A toy truck lifts its bed through a cross shaft, and this gear drives that shaft from the tipping motor. The datum is the crossing point of the motor's axis and the cross shaft, which meet at right angles.

The motor's bevel has 12 teeth of module 1, with a 20° pressure angle, and turns at up to 260 rpm. The cross shaft must turn at half that speed. It is a cross axle, 4.8 mm over arms 1.8 mm thick, and the gear must turn with it without slipping.

Both gears sit in an open frame. The frame's inner face crosses the shaft 12.2 mm from the datum, and has a recess 6.1 mm wide round the shaft's hole. Nothing else stops the gear from sliding along the shaft under tooth thrust.

Clutches further on hold the torque to about 0.05 N m. There is no lubrication, and some dust. Quantity: 20,000 a year.

Half speed from 12 teeth means 24. The tooth load is small, about 5 N at a mean radius near 10 mm, so the shape follows from location and not from strength. I mould it in acetal, which runs dry.

Tooth thrust pushes the gear away from the crossing point, towards the frame. The hub therefore reaches back to 11.9 mm from the datum, leaving 0.3 mm of play, and the frame takes the thrust with no separate spacer. The hub's end is 7.2 mm across, so it bridges the 6.1 mm recess and cannot drop into it.

A cross hole 8 mm long, 4.72 mm at its narrowest, grips the 4.8 mm axle. Two cores form it and meet at the web behind the teeth, where the mould also parts. The web is 1.2 mm thick at the rim. The cone that carries the teeth is solid, so round the hub the body is 4.2 mm thick, and that sets the cooling time.

CAD program (CadQuery, mm):

```python
"""Tipping wheel. Its hub reaches to the side of the frame, which takes its thrust."""

import math
import cadquery as cq

DRAFT = 0.6  # degrees
SLOPE = math.tan(math.radians(DRAFT))
CROSS_HOLE = 4.72  # grips the tips of an axle's arms
CROSS_HOLE_ARM = 1.84
SLEEVE = 7.3  # the hub, across its widest
MODULE = 1
PRESSURE_ANGLE = math.radians(20)
BACKLASH = 0.16  # of a module
BEVEL_BACKLASH = 0.34
TIP_PINION_TEETH, TIP_WHEEL_TEETH = 12, 24
TIP_WHEEL = {"front": 3.9, "web": 6.9, "rim": 8.1, "back": 11.9, "radius": 12.1}


def turned(outline):
    """A body of revolution about z from (radius, z) corners."""
    return cq.Workplane("XZ").polyline(outline).close().revolve(360, (0, 0, 0), (0, 1, 0))


def tapered(d, wide_at, narrow_at):
    """A round boss or core with draft, d across at its wide end."""
    return turned([(0, wide_at), (d / 2, wide_at), (d / 2 - SLOPE * abs(wide_at - narrow_at), narrow_at), (0, narrow_at)])


def cross_hole(low, waist, high):
    """A cross hole along z, narrowing from its mouths to its waist."""

    def side(d):
        return [(d / 2 + SLOPE * abs(z - waist), z) for z in (low, waist, high)]

    right = side(CROSS_HOLE_ARM)
    left = [(-x, z) for x, z in reversed(right)]
    arm = cq.Workplane("XZ").polyline(right + left).close().extrude(CROSS_HOLE, both=True)
    core = turned([(0, low), *side(CROSS_HOLE), (0, high)])
    return arm.union(arm.rotate((0, 0, 0), (0, 0, 1), 90)).intersect(core)


def half_tooth(radius, teeth, module, shift=0.0, play=BACKLASH):
    """Half the angle that an involute tooth takes up at this radius."""
    base = module * teeth / 2 * math.cos(PRESSURE_ANGLE)
    roll = math.acos(min(base / radius, 1))
    thick = math.pi / 2 + 2 * shift * math.tan(PRESSURE_ANGLE) - play / 2
    return thick / teeth + math.tan(PRESSURE_ANGLE) - PRESSURE_ANGLE - math.tan(roll) + roll


def toothed(z, teeth, flank):
    """A ring of teeth at height z, the first on +x, from (radius, half angle) at the root, the middle and the tip of a flank."""
    wheel = cq.Workplane("XY", origin=(0, 0, z))
    for k in range(teeth):
        at = 2 * math.pi * k / teeth
        rising, falling = ([(r * math.cos(at + way * half), r * math.sin(at + way * half)) for r, half in flank] for way in (-1, 1))
        wheel = wheel.lineTo(*rising[0]) if k else wheel.moveTo(*rising[0])
        wheel = wheel.threePointArc(rising[1], rising[2]).lineTo(*falling[2]).threePointArc(falling[1], falling[0])
    return wheel.close().val()


def bevel_wheel(teeth, mate, size):
    """Straight bevel teeth on their web; the apex is the origin."""
    cone, slant = math.atan2(teeth, mate), MODULE * math.hypot(teeth, mate) / 2
    virtual = teeth / math.cos(cone)
    flank = [
        (
            math.tan(cone + math.atan(h * MODULE / slant)),
            (half_tooth(MODULE * (virtual / 2 + h), virtual, MODULE, play=BEVEL_BACKLASH) + fuller) / math.cos(cone),
        )
        for h, fuller in ((-1.15, 0.003), (-0.1, 0), (0.9, 0))
    ]
    sections = [toothed(z, teeth, [(r * z, half) for r, half in flank]) for z in (size["front"], size["web"])]
    return (
        cq.Workplane(obj=cq.Solid.makeLoft(sections, True))
        .intersect(tapered(2 * size["radius"], size["web"], size["front"]))
        .union(tapered(2 * size["radius"], size["web"], size["rim"]))
    )


result = (
    bevel_wheel(TIP_WHEEL_TEETH, TIP_PINION_TEETH, TIP_WHEEL)
    .union(tapered(SLEEVE, TIP_WHEEL["web"], TIP_WHEEL["back"]))
    .cut(cross_hole(TIP_WHEEL["front"], TIP_WHEEL["web"], TIP_WHEEL["back"]))
)
```
